Close the open end of a robot's hollow aluminium beam, and shield the outer face of the belt tensioner that stands on top of it. Take x across the beam, z from its underside and depth inward from its end.

The beam spans x -65 to 65 up to z 50 and -65 to 90 from z 98, with a slope between, and is 127 mm high. Its end has M5 threads at x -48 and 48, z 13. On top, two posts with M4 threads end at z 162, x -36 and 62, 24 mm deep. A tension block fills x -22 to 30 from 5 mm deep, up to z 153. Its adjusting screw, at x 4, z 142, must be reached with the cover on. The belt's anchor behind the block fills x -24 to 35, up to z 186, and can be drawn to 45 mm from the end. Up to 50 mm is free beyond the end. It bears only knocks, in a warm workshop; 150 a year.

The cap has to close a stepped section and stand up in front of the tensioner, a shape that folded sheet would need several joints for. I mould it in ABS with 3 mm walls and 0.7 degrees of draft, drawn along the beam. It stands 36 mm beyond the end, with a rounded top.

A tongue runs 48 mm back over the beam, with a gap that grows from 0.5 mm at the beam's end to 3 mm at the tongue's tip. A notch from x -26 to 47 leaves a leg on each side, and each leg rests on a post. The edges of the tongue and notch lean by 3 degrees, so the mould's halves close on each other there without a slide.

Screw wells and a window of about 36 x 22 mm for the adjusting screw lie along the draw. The two top holes lie across it and are drilled afterwards.

CAD program (CadQuery, mm):

```python
"""Free end cap. Here z is 380 at the beam's underside, and y runs inward from the beam's end."""

import math
import cadquery as cq

STAND_H = 380
BEAM_FRONT, BEAM_WAIST, BEAM_BACK, BEAM_TOP = -65, 65, 90, 507
BEAM_KNEE_Z, BEAM_BROW_Z = 430, 478
BEAM_PORTS = [(-48, 393), (48, 393)]
TRAVERSE_RAIL_X = (-36, 62)
CAP_TOP, CAP_NOSE, CAP_TONGUE, CAP_WALL, CAP_ROUND, CAP_EDGE, CAP_SCREW_Y = 545, 36, 48, 3, 52, 10, 24
CAP_GAP, CAP_NOTCH_X, CAP_NOTCH_Y, CAP_NOTCH_R = 0.5, (-26, 47), 6, 4  # the tongue's gap at the beam's end, and the root of its notch
CAP_SHUT_OFF = 3  # degrees that the tongue's edges lean, where the mould's halves shut on each other
CLEARANCE = {3: 3.4, 4: 4.5, 5: 5.5, 6: 6.6, 8: 9}


def outline(corners):
    """A closed wire through corners (u, v, radius)."""
    face = cq.Face.makeFromWires(cq.Wire.makePolygon([cq.Vector(u, v, 0) for u, v, _ in corners], close=True))
    for u, v, radius in corners:
        if radius:
            corner = min(face.Vertices(), key=lambda p: math.hypot(p.X - u, p.Y - v))
            face = face.fillet2D(radius, [corner])
    return face.outerWire()


def port_cones(r0, r1, y):
    """Cones at the beam's ports, from y outward."""
    cone = cq.Solid.makeCone(r0, r1, CAP_NOSE)
    return cq.Workplane("XZ", origin=(0, y, 0)).pushPoints(BEAM_PORTS).eachpoint(lambda loc: cone.moved(loc), True)


def beam_cap_body(wall=0):
    """The cap's outside, or its inside if wall is given; y = 0 is the beam's end."""
    section = outline([
        (BEAM_FRONT + wall, STAND_H + wall, CAP_EDGE + 3 - wall),
        (BEAM_WAIST - wall, STAND_H + wall, CAP_EDGE + 3 - wall),
        (BEAM_WAIST - wall, BEAM_KNEE_Z + wall / 4, 15 + wall),
        (BEAM_BACK - wall, BEAM_BROW_Z + wall / 4, 15 - wall),
        (BEAM_BACK - wall, CAP_TOP + 5 - wall, 0),
        (BEAM_FRONT + wall, CAP_TOP + 5 - wall, 0),
    ])
    rise = lambda y: math.tan(math.radians(0.7)) * y  # draft
    nose, back = wall - CAP_NOSE, CAP_TONGUE + 5
    top = lambda y: CAP_TOP - wall + rise(y - CAP_SCREW_Y)

    sections = [
        section.offset2D(rise(y), "intersection")[0].moved(cq.Location((0, y, 0), (1, 0, 0), 90))
        for y in (back, -CAP_NOSE - 2)
    ]
    profile = (
        cq.Workplane("YZ")
        .polyline([(back, 370), (nose, 370), (nose, top(nose)), (back, top(back))])
        .close()
        .extrude(100, both=True)
        .edges("|X and <Y")
        .edges(">Z")
        .fillet(CAP_ROUND - wall)
    )
    body = cq.Workplane(obj=cq.Solid.makeLoft(sections, True)).intersect(profile)

    # the crown's rim, without the long edges across the crown and at its back
    return (
        body.faces()
        .filter(lambda f: f.normalAt().y < -0.5 or f.normalAt().z > 0.5)
        .edges()
        .filter(lambda e: e.BoundingBox().xlen < 100 or e.Center().z < STAND_H + 10)
        .fillet(CAP_EDGE - wall)
    )


def beam_cap_steps():
    """What the core's steel forms, out to the mould's sides: the room under the tongue, and the notch round the belt's anchor."""
    reach, (left, right), under = 2 * CAP_TONGUE, CAP_NOTCH_X, BEAM_TOP + CAP_GAP
    lean, far = reach * math.tan(math.radians(CAP_SHUT_OFF)), CAP_NOTCH_Y + reach
    room = (
        cq.Workplane("YZ", origin=(BEAM_FRONT - reach, 0, 0))
        .polyline([(0, STAND_H - reach), (0, under), (reach, under + lean), (reach, STAND_H - reach)])
        .close()
        .extrude(BEAM_BACK - BEAM_FRONT + 2 * reach)
    )
    notch = (
        cq.Workplane("XY", origin=(0, 0, STAND_H))
        .polyline([(left, CAP_NOTCH_Y), (right, CAP_NOTCH_Y), (right + lean, far), (left - lean, far)])
        .close()
        .extrude(CAP_TOP + reach - STAND_H)
        .edges("|Z and <Y")
        .fillet(CAP_NOTCH_R)
    )
    return room.union(notch)


inside = beam_cap_body(CAP_WALL)
wells = beam_cap_body(CAP_WALL / 2).intersect(port_cones(6.7, 7.2, 0))

# the window's steel ends on the core's crown
window = (
    cq.Workplane("XZ", origin=(8, -2, 523))
    .placeSketch(cq.Sketch().rect(36, 22).vertices().fillet(10))
    .extrude(CAP_NOSE, taper=-1)
    .cut(inside)
)
screw_holes = cq.Workplane("XZ").pushPoints(BEAM_PORTS).circle(CLEARANCE[5] / 2).extrude(CAP_WALL)
top_holes = (
    cq.Workplane("XY", origin=(0, 0, CAP_TOP + 1))
    .pushPoints([(x, CAP_SCREW_Y) for x in TRAVERSE_RAIL_X])
    .circle(CLEARANCE[4] / 2)
    .extrude(-(CAP_WALL + 2))
)

result = (
    beam_cap_body()
    .cut(inside)
    .union(wells)
    .cut(cq.Workplane("XY").box(200, 100 - CAP_TONGUE, 230, centered=(True, False, False)).translate((0, CAP_TONGUE, 370)))
    .cut(beam_cap_steps())
    .cut(window)
    .cut(port_cones(4.7, 5.2, -CAP_WALL))
    .cut(screw_holes)
    .cut(top_holes)
)
```
